In each pole of a 1600 A circuit breaker a flexible copper link ends in two flat pads, and each pad needs a backing plate that takes the thread of its two M8 screws and spreads their pressure. From the axis of a 36 mm stem that slides through with an 11 mm stroke, a pad reaches 37.5 mm to each side, 22 to the front and 8 to the rear, is forked 38 mm wide round the stem, and has its screws 25.5 mm to each side and 12.5 to the front. With the contacts open, the pads face each other only 23 mm apart, room that two plates share, and the screws stand 8 mm out of the lower pad and 11 out of the upper; a short circuit drives the pads onto their seats, so the screws' pull is the main load on these 12,000 plates a year, which are live at 12 kV.

The plate has to press on the whole pad, so it has the pad's outline: a fork of 75 x 30 mm that stays 1 mm clear of the stem. A 3 mm web in front of the stem joins the two arms into one piece.

It carries threads and pressure but isn't needed for current, so mild steel S235 serves better than soft copper. It is laser-cut, tapped, tumbled and zinc-plated.

The thickness is 8 mm. That uses all of the lower screws' length and gives M8 8/1.25 = 6.4 turns. Two plates then leave 23 - 16 = 7 mm between them, and the upper screws' ends take 3 of these.

The outer corners are rounded to 3 mm, and tumbling breaks the edges, since sharp ones raise the electric field.

The model, in OpenSCAD:

```openscad
// Foil plate.

$fn = 96;

SIDES = [-1, 1];
LIVE_EDGE = 3;
FOIL_ROOT_Y = -22;
FOIL_END_Y = 8;
FOIL_PLATE_T = 8;
PAD_W = 75;
FOIL_SCREWS = [for (s = SIDES) [s * 25.5, -12.5]];
STEM_ROOM = 38;
eps = 0.01;

// Holes through the plate.
module holes(d, places) {
    for (p = places)
        translate([p[0], p[1], -eps])
            cylinder(d = d, h = FOIL_PLATE_T + 2 * eps);
}

// A fork round the stem; its outer corners are rounded.
module pad_outline(radius) {
    difference() {
        offset(r = radius) offset(delta = -radius)
            polygon([
                [-PAD_W / 2, FOIL_ROOT_Y],
                [PAD_W / 2, FOIL_ROOT_Y],
                [PAD_W / 2, FOIL_END_Y],
                [STEM_ROOM / 2, FOIL_END_Y],
                [STEM_ROOM / 2, 0],
                [-STEM_ROOM / 2, 0],
                [-STEM_ROOM / 2, FOIL_END_Y],
                [-PAD_W / 2, FOIL_END_Y]
            ]);
        circle(d = STEM_ROOM);
    }
}

module plate() {
    difference() {
        linear_extrude(FOIL_PLATE_T) pad_outline(LIVE_EDGE);
        holes(8, FOIL_SCREWS);
    }
}

plate();
```
